Please design the web wire of the truss along the short edge of a wire shelf. It joins two parallel 5 mm steel rods, one above the other, with axes 16.36 mm apart and about 399 mm long, and is resistance welded to both.

Fourteen 3 mm mat wires cross the lower rod at right angles, through the truss. They are 29.5 mm apart, set symmetrically about the rod's middle, with their axes 3.7 mm above the rod's axis. Your wire must miss them all. A tray stands 3.5 mm inside the rods' axes. The mat's ends put some 30 N on the lower rod, spread along it. Hands will brush the edge, and the shelf is plated after welding. Volume is 4,000 a year.

The mat wires set the wave. With crests every 60 mm on each rod, a leg covers 30 mm, almost the mats' 29.5 mm pitch, so the wires pass under the legs near their middles. The closest one, 132.75 mm from the centre, clears by 0.4 mm.

There are six crests on the upper rod and five on the lower. The wire is 340 mm long overall and ends part way down a leg, short of the corners.

I use 3.5 mm mild steel wire, which is thinner than the rods and so stays clear of the tray. A CNC wire bender makes every bend with one radius, 6 mm on the centreline. The legs slope at 16.7 degrees, chosen so that the crests overlap each rod by 0.3 mm: that is how far the wires sink into each other under the electrodes. The load is small for such a web. Both ends are chamfered by 0.5 mm for the hands.

The part in OpenSCAD (millimetres):

```openscad
// Short zigzag, along x. Its origin lies midway between the two rods' axes, 8.18 mm above the lower one.

$fn = 96;

ROD_D = 5;
CROSS_D = 7.94;
ZIGZAG_D = 3.5;
WIRE_EDGE = 0.5; // chamfer on every free wire end
// rods' axes along the shelf's long edges; the upper rod here is level with theirs
UPPER_Z = -12;
LOWER_Z = -36;
SET_DOWN = 0.3; // wires sink into each other under the welding electrodes
CROSS_Z = LOWER_Z + (ROD_D + CROSS_D) / 2 - SET_DOWN;
END_Z = CROSS_Z + (CROSS_D - ROD_D) / 2; // this truss's lower rod; its top is level with the 7.94 mm rods that carry the mat further in
WAVE = 60;
WAVE_R = 6;
WAVE_END = 20;
SHORT_ZIGZAG = [6, UPPER_Z - END_Z];
eps = 0.01; // overlap of legs and bends

// Slope of the legs, in degrees, at which the round crests sink into both rods by the set-down.
function zigzag_slope(rod_to_rod) =
    let (rise = rod_to_rod - ROD_D - ZIGZAG_D + 2 * SET_DOWN - 2 * WAVE_R)
    atan2(rise, WAVE / 2) + asin(2 * WAVE_R / norm([rise, WAVE / 2]));

function zigzag_corners(crests, rod_to_rod) =
    let (
        slope = tan(zigzag_slope(rod_to_rod)),
        high = slope * WAVE / 4,
        half = (crests - 1) * WAVE / 2,
        waves = [for (k = [0 : 2 * crests - 2]) [k * WAVE / 2 - half, high * (k % 2 == 0 ? 1 : -1)]]
    )
    concat(
        [[-half - WAVE_END, high - slope * WAVE_END]],
        waves,
        [[half + WAVE_END, high - slope * WAVE_END]]
    );

// Puts a child that stands on z at p, pointing towards q.
module along(p, q) {
    translate([p[0], p[1], 0])
        rotate([0, 90, atan2(q[1] - p[1], q[0] - p[0])])
            children();
}

// Wire with a chamfer at its free end, z = 0.
module wire_end(length) {
    hull() {
        cylinder(d = ZIGZAG_D - 2 * WIRE_EDGE, h = length);
        translate([0, 0, WIRE_EDGE])
            cylinder(d = ZIGZAG_D, h = length - WIRE_EDGE);
    }
}

module bend(angle) {
    rotate([0, 0, 90 - angle])
        rotate_extrude(angle = 2 * angle)
            translate([WAVE_R, 0])
                circle(d = ZIGZAG_D);
}

module zigzag(crests, rod_to_rod) {
    angle = zigzag_slope(rod_to_rod);
    corners = zigzag_corners(crests, rod_to_rod);
    last = len(corners) - 1;
    reach = WAVE_R * tan(angle); // from a corner to the ends of its arc, along the legs

    // drawn flat in x and y, then stood upright
    rotate([90, 0, 0]) {
        for (i = [1 : last - 1]) {
            side = sign(corners[i][1]);
            translate([corners[i][0], corners[i][1] - side * WAVE_R / cos(angle), 0])
                rotate([0, 0, side > 0 ? 0 : 180])
                    bend(angle);
        }

        for (i = [1 : last - 2])
            along(corners[i], corners[i + 1])
                translate([0, 0, reach - eps])
                    cylinder(d = ZIGZAG_D, h = norm(corners[i + 1] - corners[i]) - 2 * reach + 2 * eps);

        for (m = [0, 1])
            mirror([m, 0, 0])
                along(corners[0], corners[1])
                    wire_end(norm(corners[1] - corners[0]) - reach + eps);
    }
}

zigzag(SHORT_ZIGZAG[0], SHORT_ZIGZAG[1]);
```
